- This piece joins a removable balancing rod to its pivot shaft and carries the pins that limit the swing.
- Datum: the shaft axis, and the middle plane across it.
- Shaft: 5.99 mm, with an 8 mm long flat at the middle plane, facing forward.
- Spacers face both sides, 16 mm from the middle plane.
- Rod end: a sleeve 15.94 mm in diameter and 19 mm long under a 22 mm collar. The rod projects 1 mm below the sleeve.
- Stop pins: 4 mm, hardened, one on each side, parallel to the shaft and 21 mm above it. Each projects 16.5 mm from the side face and is 24 mm long.
- A fixed plate lies 21 mm below the axis.
- At the stop, each pin takes 133 N, 10 mm out from the side face.
- Make one a year. It is on view, and should be dark.

The spacers fix the width at 32 mm. The rest follows from fitting a socket, a shaft and two pins into one small body.

The socket is 16 mm wide and 20 mm deep, so the rod's end just reaches its floor as the collar seats. With the top 29 mm above the axis, 6 mm of metal remains between socket and shaft bore.

The pin holes cross the socket's height. Its side walls are 8 mm thick and the pins enter 7.5 mm, so they stop 0.5 mm short of the rod's sleeve. The holes are 0.02 mm tight. With the overhung load, the pressure at their mouths is about 53 MPa, which 6061 stands.

A depth of 24 mm leaves 4 mm of wall in front of the socket, enough for a short M4 set screw on the sleeve. A second M4 screw bears on the shaft's flat. The underside is round about the axis and clears the plate by 9 mm.

The block is milled from the side, then from the top, then drilled and tapped from the front, and anodised black. The shaft bore and the pin holes are plugged for anodising: a 10 µm coat would narrow them by about 0.01 mm, which is all the clearance that the shaft has.

CAD program (CadQuery, mm):

```python
"""Pivot block, about the shaft's axis and the block's middle plane. The shaft runs along Z; y points up and x forward."""

import cadquery as cq

press = 0.02  # comes off a hole that grips a dowel
pivot_bearing = (6, 13, 5)
stop_radius = 21
stop_pin_d = 4
pivot_width, pivot_depth, pivot_top = 32, 24, 29
socket_d, socket_depth, socket_screw = 16, 20, 19

block = (
    cq.Workplane("XY")
    .moveTo(-pivot_depth / 2, pivot_top)
    .lineTo(-pivot_depth / 2, 0)
    .threePointArc((0, -pivot_depth / 2), (pivot_depth / 2, 0))
    .lineTo(pivot_depth / 2, pivot_top)
    .close()
    .extrude(pivot_width / 2, both=True)
)
block = block.faces(">Z").workplane(origin=(0, 0, 0)).hole(pivot_bearing[0])
block = block.faces(">Z").workplane(origin=(0, stop_radius, 0)).hole(stop_pin_d - press)
block = block.faces(">Y").workplane(origin=(0, 0, 0)).hole(socket_d, socket_depth)

screws = (
    cq.Workplane("YZ")
    .pushPoints([(y, 0) for y in (0, socket_screw)])
    .circle(4 / 2)  # M4
    .extrude(pivot_depth / 2)
)

result = block.cut(screws)
```
